Six cables from the two rear wheel motors (two each of 8, 5 and 4 mm) have to pass from inside a vehicle's rear axle tube to its electrics bay, protected all the way. Distances run from the tube's axis toward the bay. The tube is 140 mm across with a 6 mm wall and has a 38.2 mm hole. A steel plate belonging to the axle lies from 150 to 154 mm, with a 40.4 mm hole. The bay's wall starts at 164 mm. There a rubber bush seals the passage; its neck fits a 34 mm bore to a depth of 12 mm, and its 42 mm rim must rest on the passage's end, 160 mm out. The passage carries no planned load. Build rate: 50 a year.

A plain steel tube does this job and can be welded to both the axle and the plate, so I use S235, 40 mm outside and 34 mm inside. The bore is the one that the rubber bush needs, and takes all six cables.

One end is turned down to 38 mm over 10 mm. That spigot enters the axle's hole, and the step rests on the tube's outside at 70 mm, which fixes how far the pipe stands out. The spigot's wall is still 2 mm. The other end passes through the plate and stops at 160 mm, 6 mm beyond it, leaving room for a weld round the pipe and a clean end for the bush's rim.

Both mouths have a 1 mm chamfer inside, since the cables are pulled over these edges. The total length is 100 mm.

The part in FreeCAD (millimetres):

```python
"""Cable pipe. Leads the rear drives' cables from the axle's tube through its steel plate; z = 0 on the tube's axis."""

import FreeCAD as App
import Part
from FreeCAD import Vector

TUBE_D = 140
PIN_BORE = 34
PIN_MOUTH = 1
PIPE_D, PIPE_SPIGOT_D, PIPE_ROOT = 40, 38, 60
PIN_END = 160

spigot = Part.makeCylinder(PIPE_SPIGOT_D / 2, TUBE_D / 2 - PIPE_ROOT, Vector(0, 0, PIPE_ROOT))
body = Part.makeCylinder(PIPE_D / 2, PIN_END - TUBE_D / 2, Vector(0, 0, TUBE_D / 2))
pipe = spigot.fuse(body)

bore = Part.makeCylinder(PIN_BORE / 2, PIN_END - PIPE_ROOT, Vector(0, 0, PIPE_ROOT))
pipe = pipe.cut(bore)

mouth_r = PIN_BORE / 2 + PIN_MOUTH
pipe = pipe.cut(Part.makeCone(mouth_r, PIN_BORE / 2, PIN_MOUTH, Vector(0, 0, PIPE_ROOT)))
pipe = pipe.cut(Part.makeCone(PIN_BORE / 2, mouth_r, PIN_MOUTH, Vector(0, 0, PIN_END - PIN_MOUTH)))

result = pipe.removeSplitter()
Part.show(result)
```
